- Lower half of the weather cover round a robot's steering unit. Datum: steering axis; x outboard, z up from the underside of the steering housing's ears, mm.
- Housing: ears reach y = ±44.5, with M3 clearance holes at (-8, ±40.5). Screws pass from this part through the ears into the upper cover.
- Upper cover: its skirt laps outside this part from z = 29 upward.
- Suspension links enter from inboard, so that side stays open beyond x = -43.
- Reducer's flange on the axis, 74 across, from z = -7 to 0. Stop ring under it, 73 across, from z = -12 to -7, with a lug down to z = -16. Two stop pins below it turn with the leg, out to a radius of 35 and up to z = -13. The cover goes on from below, past the ring.
- The steered arm turns underneath, its top at z = -22.
- It carries no load; stones and rain reach it.
- Four per robot, 240 a year.

Since it only sheds rain and stones, the cover can be a thin printed tub. It is ASA, painted, and printed on its floor with the walls rising straight up.

The walls are 2.5 mm thick and pass about 1 mm outside the housing's ears. From x = -3 the side walls thin toward the open inboard end, to 1.6 mm at its edge, which is still four lines of a 0.4 mm nozzle. They end at z = 37, so the upper cover overlaps them by 8 mm and rain runs off outside the joint. The inboard end is left open for the links.

The floor is 3.5 mm thick and lies at z = -15, 7 mm above the turning arm. Its 75 mm hole passes the 73 mm stop ring during assembly and leaves 2.5 mm round the pins when the leg turns.

Two 7 mm posts stand on the floor and touch the ears. The long M3 screws clamp through them, so tightening doesn't bend the floor, and one pair of screws holds both covers.

The model, in CadQuery:

```python
"""Pod cover. z = 0 is the underside of its floor, 15 below the brief's datum; STEER_OUT, STEER_SEAT, POD_Z and POD_SPLIT are heights above the ground."""

import cadquery as cq

CLEAR = {2.5: 2.9, 3: 3.4, 4: 4.5, 5: 5.5, 6: 6.6}
STEER_OUT = 264
SW_NOSE = 19
STEER_SEAT = STEER_OUT + SW_NOSE
LIMIT_RING_D = 73
POD_PLAN = [(47, 26), (-3, 49), (-43, 41)]
POD_Z = 268
POD_SPLIT = 320
POD_WALL = 2.5
POD_SCREWS, POD_BOSS = [(-8, -40.5), (-8, 40.5)], 7


def inset(points, by):
    """The corners of an anticlockwise outline, moved inward."""
    corners, out = [cq.Vector(*p) for p in points], []
    for k, here in enumerate(corners):
        sides = [(corners[k - 1], here), (here, corners[(k + 1) % len(corners)])]
        n1, n2 = (cq.Vector(0, 0, 1).cross(b - a).normalized() for a, b in sides)
        moved = here + (n1 + n2) * (by / (1 + n1.dot(n2)))
        out.append((moved.x, moved.y))
    return out


def pod_outline(depth, top=0.0):
    """The pod's plan so far under its skin; a room runs out past the open inboard end."""
    corners = inset(POD_PLAN + [(x, -y) for x, y in POD_PLAN[::-1]], depth + top)
    for k in (2, 3):
        corners[k] = (POD_PLAN[-1][0] - depth, corners[k][1])
    return cq.Sketch().polygon(corners + corners[:1]).vertices("not <X").fillet(3).reset()


cover = (
    cq.Workplane("XY")
    .placeSketch(
        pod_outline(0, 3),
        pod_outline(0).moved(cq.Location(cq.Vector(0, 0, 3))),
        pod_outline(0).moved(cq.Location(cq.Vector(0, 0, POD_SPLIT - POD_Z))),
    )
    .loft(ruled=True)
)

room = (
    cq.Workplane("XY", origin=(0, 0, POD_WALL + 1))
    .placeSketch(pod_outline(POD_WALL))
    .extrude(POD_SPLIT - POD_Z)
)
posts = (
    cq.Workplane("XY", origin=(0, 0, 1))
    .pushPoints(POD_SCREWS)
    .circle(POD_BOSS / 2)
    .extrude(STEER_SEAT - POD_Z - 1)
)
ring_hole = cq.Workplane("XY").circle((LIMIT_RING_D + 2) / 2).extrude(POD_WALL + 1)
screw_holes = (
    cq.Workplane("XY")
    .pushPoints(POD_SCREWS)
    .circle(CLEAR[3] / 2)
    .extrude(STEER_SEAT - POD_Z)
)

result = cover.cut(room).union(posts).cut(ring_hole).cut(screw_holes)
```
